- Holds a degaussing coil against the glass of a television's picture tube; four hooks to a coil.
- Datum: y rearward from the middle of a steel ear on the tube's band, z outward from the band's surface.
- Ear: 1.5 mm thick, standing across y, with a window 6.6 mm wide and 3.3 mm high that starts at the band.
- The band ends at y = 18. The glass behind it falls away inward.
- Coil: a taped bundle 12 mm thick, running across the hook, with its centre at y = 41.6, z = -6.1.
- The coil weighs 0.65 kg. Two hooks may have to carry it all, 3.2 N each.
- Fitted by hand from behind, after the coil is in place.
- Warm air, near high voltage: it must not feed a flame.
- 800,000 a year.

At 800,000 a year, and fitted by hand, the hook should go on with one push. It is moulded in flame-retardant nylon, which is tough enough to snap.

A flat arm, 6 mm wide and 3 mm thick, lies on the band and passes through the ear's window. It ends in a curl, about 3 mm thick, that wraps 135 degrees of the coil from the outside round the back.

The tip is split by a 1 mm slot into two 1 mm leaves. The outer leaf carries a barb that overlaps the window's edge by 0.8 mm. It bends inward by that much as it passes, within the slot. Over 9 mm of leaf the strain is 1.5 x 1 x 0.8 / 9² = 1.5 percent, which nylon takes. The inner leaf lies on the band and keeps the barb up, so the hook cannot slip back out.

With the band's one ear, the hook does not carry the coil under the tube. There the weight pulls the hook away from the band, 3.2 N at 41.6 mm from the ear, or 133 N·mm, and at the ear the arm is only two 1 mm leaves. Even if they shared this equally, each would see 67 / (6 x 1² / 6) = 67 MPa, and moist nylon yields at about 50. The inner leaf also ends 1 mm past the ear, so the hook tips outward. Before the hook is made, the band therefore needs a second ear with the same window at y = 16, where the arm is solid: 3.2 x 25.6 / (6 x 3² / 6) = 9 MPa. Forward of this ear the solid arm bears on the band, so the hook tilts only by the window's play, 0.3 mm in 8.6, or 2 degrees. That lowers the barb by 0.3 mm and leaves it 0.5 mm of overlap. The hook itself stays as it is, and then snaps through both ears in one push.

The profile is the same across its width, so a plain two-part mould makes it.

The model, in CadQuery:

```python
"""Coil hook. Its forked tip snaps through an ear of the band: the lower leaf lies on the band and keeps the barb up.

Here y runs from the television's front and z from the glass under the band: the brief's datum lies at y = 92, z = 1.5.
"""

from math import atan, cos, radians, sin
import cadquery as cq

PLAY = 0.3
PANEL_Y = 110
BAND_T = 1.5
SKIRT_L, SKIRT_IN, COIL_UP = 25, 12, 0.84  # the coil lies this far along the skirt
COIL_D = 12
HOOK_W = 6
HOOK_T = 3
HOOK_LEAF = 1
HOOK_EAR_Y = 92  # the band still needs a second ear, 16 further back, round the solid arm
BARB = 0.8
SKIRT_ANGLE = atan(SKIRT_IN / SKIRT_L)
COIL_Y, COIL_IN = PANEL_Y + COIL_UP * SKIRT_L + COIL_D / 2 * sin(SKIRT_ANGLE), COIL_UP * SKIRT_IN - COIL_D / 2 * cos(SKIRT_ANGLE) - 0.05

barb_y, top, centre = HOOK_EAR_Y - BAND_T / 2 - 0.1, BAND_T + HOOK_T, (0, COIL_Y, -COIL_IN)


def polar(radius, angle):
    return radius * cos(radians(angle)), radius * sin(radians(angle))


inner, outer = COIL_D / 2, top + COIL_IN
hook = (
    cq.Workplane("YZ", origin=centre)
    .moveTo(0, inner)
    .lineTo(0, outer)
    .threePointArc(polar(outer, 22.5), polar(outer, -45))
    .lineTo(*polar(inner, -45))
    .threePointArc(polar(inner, 22.5), (0, inner))
    .close()
    .extrude(HOOK_W / 2, both=True)
)

tip = [(0, top), (0, top + PLAY + BARB), (-1, top + PLAY + BARB), (-4, top - 0.4), (-4, top - HOOK_LEAF), (9, top - HOOK_LEAF), (9, BAND_T + HOOK_LEAF), (-1, BAND_T + HOOK_LEAF), (-1, BAND_T)]
fork = (
    cq.Workplane("YZ")
    .polyline([(COIL_Y, BAND_T), (COIL_Y, top), *((barb_y + y, z) for y, z in tip)])
    .close()
    .extrude(HOOK_W / 2, both=True)
)

result = hook.union(fork)
```
